- Keeps two swinging blades on a small propeller's hub and holds the hub on its shaft.
- Datum: the level tops of the hub's two pins, on the shaft's axis.
- Pins: Ø3.4, 6.8 mm either side of the axis, cored for 1.4 mm tapping screws. The hub's middle boss, Ø4.6, ends at the same height.
- Shaft: its end is also at that height, tapped M1.4.
- Blade eyes: Ø7.4 round the pins, their tops 0.15 mm below the datum. They must stay free.
- Screw heads: Ø2.7, 1.16 high.
- When the craft is folded, its body lies 3.2 mm above the datum. On the way there a rear propeller passes under the open front arm, 2.55 mm above the datum. Nothing may touch either.
- Turns at 8,300 rpm, and gets hit in crashes. 400,000 a year.

Since pins, boss and shaft all end at one height, the cap can be a flat plate that bottoms on them and leaves the blades their 0.15 mm. I make it 1.1 mm thick, 21.4 × 7.8 mm with round ends, so it covers both 7.4 mm eyes. It is moulded in clear polycarbonate for toughness, parted at the flat underside.

Three 1.6 mm holes take the screws: the outer two hold the cap to the pins, the middle one holds cap and hub to the shaft. Round each hole stands a collar 1.05 mm high with a 3 mm bore. The heads sit inside and rise only 0.1 mm above it, so little is left to catch on things. Plate, collars and heads together come to less than 2.3 mm, which clears the folded body by 0.9 mm, but the open front arm by only 0.29 mm, before any play in the arms' hinges.

With that play the cap can touch, so the need is missed. A rear arm's hinge sleeve, 6.9 mm across, has 0.05 mm free above and below. The cap's outer screw is 89 mm from the hinge and can rise by up to 0.05 × 89 / 3.45 = 1.3 mm, more than either gap; the front arm can sag by another 0.3 mm there. Plate and heads can't be made that much lower. The rear arms must hang 2 mm lower from their hinges, on feet 2 mm shorter: that leaves 2.29 mm under the front arm, against 1.6 mm of play.

The part in CadQuery (millimetres):

```python
"""Hub cap. Z = 0 lies 5.45 mm below the brief's datum, so the cap's underside is at Z = 5.45."""

import cadquery as cq

SMALL, LARGE = 1.4, 1.7  # tapping screws
CLEAR = {SMALL: 1.6, LARGE: 1.9}
SINK = {SMALL: 3.0, LARGE: 3.6}
CUP = {SMALL: 5.0, LARGE: 5.8}
LEAD_IN = 0.3
PIVOT_R = 6.8
HUB_W = 7.8
CAP_Z = (5.45, 6.55)
CAP_TOP = 7.6

cap = (
    cq.Workplane("XY", origin=(0, 0, CAP_Z[0]))
    .slot2D(2 * PIVOT_R + HUB_W, HUB_W)
    .extrude(CAP_Z[1] - CAP_Z[0])
    .faces(">Z")
    .edges()
    .chamfer(LEAD_IN)
)
cups = (
    cq.Workplane("XY", origin=(0, 0, CAP_Z[1]))
    .rarray(PIVOT_R, 1, 3, 1)
    .circle(CUP[SMALL] / 2 + 0.1)
    .circle(SINK[SMALL] / 2)
    .extrude(CAP_TOP - CAP_Z[1])
)
cap = (
    cap.union(cups)
    .faces("<Z")
    .workplane(origin=(0, 0, 0))
    .rarray(PIVOT_R, 1, 3, 1)
    .hole(CLEAR[SMALL])
)

result = cap
```
